We need the plug-in nose of a small non-spill tube coupling, 100,000 a year. Stations run back from its tip.

Inside slides a valve, flush with the tip when shut. Its 2.8 mm head carries a 0.8 mm cord O-ring on a 1.72 mm groove, at 0.5 to 1.7 mm. Four fins with 45° fronts, 4.2 mm across at 3.15 mm, stop on this part. The valve retreats up to 3.4 mm against a 4.2 mm spring reaching back to 15.2 mm.

Latched at 3 mm of valve travel, the female half has a 6.2 mm bore to 2.8 mm, for a 4.5 × 1 mm O-ring; an 8 mm mouth from 4 to 9 mm; and a latch plate at 4.7 to 6.2 mm, edge 3.4 mm off axis, loaded with 19 N. It swivels.

A PP-GF30 socket starts at 10.3 mm: 7.4 mm bore from 10.9 to 12.9, then a 1° taper to 6.3 mm at its floor, 14.5 mm. Join it leak-tight without glue. Water, ethanol, 1 bar.

The socket's resin settles mine: PP-GF30 welds to itself, so no glue is needed. A 7.8 mm spigot melts 0.2 mm a side into the 7.4 mm bore and ends at 12.1 mm, leaving room for the melt. A tapered plug beyond it seats at 14.5 mm and keeps melt out of the liquid.

The part is injection moulded, its bore by a polished pin drawn rearward. The sealing bore is 3.0 ±0.035 mm without draft, squeezing the valve's cord by 20% before stretch. A rounded 15° lead-in guides the ring back, and a 45° seat stops the fins. The 4.5 mm chamber clears the spring and drafts 0.5° a side.

Outside, a 4.6 mm groove squeezes the nose O-ring 20%. A ramp leads to a 7.6 mm shoulder that the latch overlaps by 0.4 mm; the 6.4 mm groove behind runs all round for the swivel. A 7.8 mm collar pilots in the mouth. The flange at 9.2 mm stops the push before the valve runs out of travel, and has six flats for an adjustable spanner: at 10.6 mm across, they are too wide for a 10 mm spanner, and an 11 mm one slips.

The model, in build123d:

```python
"""Nose housing."""

import math
from build123d import *

LENGTH = 23.4
JOINT = 10.3
DRAFT, BORE_DRAFT, EDGE_R = 1, 0.5, 0.15
TIP_D, LIP_END = 6.0, 0.8
RING_GROOVE_W = 1.3
RING_GROOVE_D = 4.6  # squeezes the ring by 20% in a female bore of 6.2
RAMP_START, RAMP_END, RAMP_R = 2.9, 4.0, 1.0
SHOULDER_D, SHOULDER_END = 7.6, 4.7
LATCH_D, LATCH_END = 6.4, 6.8
STOP_D, STOP_END = 7.8, 9.2
HEX_D, HEX_AF, SEAM = 11.1, 10.6, 0.1
OVAL_L, OVAL_W, OVAL_DEPTH = 5.2, 1.7, 0.15
BORE_D = 3.0
BORE_END = 2.0
ENTRY_D, ENTRY_ANGLE, ENTRY_R = 3.4, 15, 0.8  # its rounded lead-in for the valve's O-ring
SEAT_ANGLE, CHAMBER_D = 45, 4.5  # valve seat and spring chamber
SPIGOT_D, SPIGOT_END = 7.8, 12.1  # welded into the port housing
PLUG_D, PLUG_END = 6.3, 14.5  # seats on its taper and its end, and shuts the weld off from the liquid
RING_GROOVE_END = LIP_END + RING_GROOVE_W
FLANGE_END = JOINT - SEAM


def tan(degrees):
    return math.tan(math.radians(degrees))


def drafted(d, length, angle=BORE_DRAFT):
    """What a diameter grows to over this length."""
    return d + 2 * length * tan(angle)


def on_plug(z):
    """The plug's diameter at this station."""
    return drafted(PLUG_D, PLUG_END - z, DRAFT)


def on_seat(d):
    """The station at which the conical seat has this diameter."""
    return ENTRY_END + (d - ENTRY_D) / 2 / tan(SEAT_ANGLE)


ENTRY_END = BORE_END + (ENTRY_D - BORE_D) / 2 / tan(ENTRY_ANGLE)
CHAMBER_MOUTH_D = drafted(CHAMBER_D, PLUG_END - on_seat(CHAMBER_D))


def half_section(*corners):
    """A polygon from (diameter, station) corners."""
    return Polygon(*[(d / 2, z) for d, z in corners], align=None)


def corners_at(sketch, *corners):
    return [sketch.vertices().sort_by_distance((d / 2, z))[0] for d, z in corners]


def nose_bore():
    """Sealing bore with its rounded lead-in, valve seat and spring chamber."""
    with BuildPart() as bore:
        with BuildSketch(Plane.XZ) as section:
            half_section((0, 0), (BORE_D, 0), (BORE_D, BORE_END), (ENTRY_D, ENTRY_END), (CHAMBER_D, on_seat(CHAMBER_D)),
                         (CHAMBER_MOUTH_D, PLUG_END), (0, PLUG_END))
            fillet(corners_at(section, (BORE_D, BORE_END)), ENTRY_R)
            fillet(corners_at(section, (ENTRY_D, ENTRY_END), (CHAMBER_D, on_seat(CHAMBER_D))), EDGE_R)
        revolve(axis=Axis.Z)
    return bore.part


with BuildPart() as nose:
    # Flange with six spanner flats
    with BuildSketch(Plane.XY.offset(STOP_END)):
        RegularPolygon(HEX_AF / 2, 6, major_radius=False, rotation=30)
        Circle(HEX_D / 2, mode=Mode.INTERSECT)
    extrude(amount=FLANGE_END - STOP_END)
    fillet(nose.edges().group_by(Axis.Z)[0], EDGE_R)
    # Lip, O-ring groove, latch ramp and groove, stop collar, spigot, plug
    with BuildSketch(Plane.XZ) as section:
        half_section((0, 0), (TIP_D, 0), (TIP_D, LIP_END), (RING_GROOVE_D, LIP_END),
                     (RING_GROOVE_D, RING_GROOVE_END), (TIP_D, RING_GROOVE_END), (TIP_D, RAMP_START),
                     (SHOULDER_D, RAMP_END), (SHOULDER_D, SHOULDER_END), (LATCH_D, SHOULDER_END),
                     (LATCH_D, LATCH_END), (STOP_D, LATCH_END), (STOP_D, FLANGE_END),
                     (drafted(SPIGOT_D, SPIGOT_END - FLANGE_END), FLANGE_END), (SPIGOT_D, SPIGOT_END),
                     (on_plug(SPIGOT_END), SPIGOT_END), (PLUG_D, PLUG_END), (0, PLUG_END))
        fillet(corners_at(section, (TIP_D, RAMP_START), (SHOULDER_D, RAMP_END)), RAMP_R)
        fillet(corners_at(section, (TIP_D, 0), (RING_GROOVE_D, LIP_END), (RING_GROOVE_D, RING_GROOVE_END),
                          (LATCH_D, SHOULDER_END), (LATCH_D, LATCH_END), (STOP_D, LATCH_END),
                          (on_plug(SPIGOT_END), SPIGOT_END)), EDGE_R)
    revolve(axis=Axis.Z)
    # An oval panel on each side of the stop collar
    with BuildPart(mode=Mode.SUBTRACT):
        with BuildSketch(Plane.XZ), Locations((0, (LATCH_END + STOP_END) / 2)):
            SlotOverall(OVAL_L, OVAL_W)
        extrude(amount=STOP_D, both=True)
        Cylinder(STOP_D / 2 - OVAL_DEPTH, 2 * LENGTH, mode=Mode.SUBTRACT)
    add(nose_bore(), mode=Mode.SUBTRACT)

result = nose.part
```
